- Damp exhaust air leaves a flue through slots in a robot's cover. This piece keeps it from escaping sideways onto the electrics.
- Datum: the middle of the flue's mouth, on its outer face.
- Flue: mouth 47.4 x 10.6 mm with 1 mm corners, in a flat face that narrows from 57 mm long at its foot to 54.1 mm at its top, 8.3 mm above the datum.
- Cover: eleven slots in a row, 46.4 x 10 mm over all, opposite the mouth. Its wall is parallel to the face, 2 mm away; toward the ends it curves off, to under 3 mm at the mouth's corners.
- The cover comes down past the flue at assembly, so the piece is wiped sideways once.
- Pressure is slight; the air is wet.
- Two flues a robot, 100,000 pieces a year.

The gap isn't even: 2 mm in the middle, more at the ends. Only something soft and thicker than the widest place will close it, so I take foam of 3 mm. It is squeezed by a third in the middle and still touches at the corners of the mouth. Closed cells keep it from soaking up the damp.

The opening repeats the mouth, 47.4 x 10.6 mm, so no slot is covered. The frame is 3 mm wide all round. That gives 16.6 mm of height, which just reaches the top of the flue's face.

It is a flat frame of one thickness, so it is cut from sheet on a steel-rule die. The sheet is self-adhesive and sticks to the flue, which holds the frame in place when the cover slides down over it.

The model, in build123d:

```python
"""Vent gasket."""

from build123d import *

MOUTH_L, MOUTH_H, MOUTH_FOAM_W, MOUTH_FOAM_T = 47.4, 10.6, 3, 3
CUT = Mode.SUBTRACT


def oblong(width, length, radius=0, at=(0, 0)):
    with BuildSketch() as plan:
        with Locations(at):
            RectangleRounded(width, length, radius) if radius else Rectangle(width, length)
    return plan.sketch


with BuildPart() as gasket:
    extrude(oblong(MOUTH_L + 2 * MOUTH_FOAM_W, MOUTH_H + 2 * MOUTH_FOAM_W, 1), MOUTH_FOAM_T)
    extrude(oblong(MOUTH_L, MOUTH_H, 1), MOUTH_FOAM_T, mode=CUT)

result = gasket.part
```
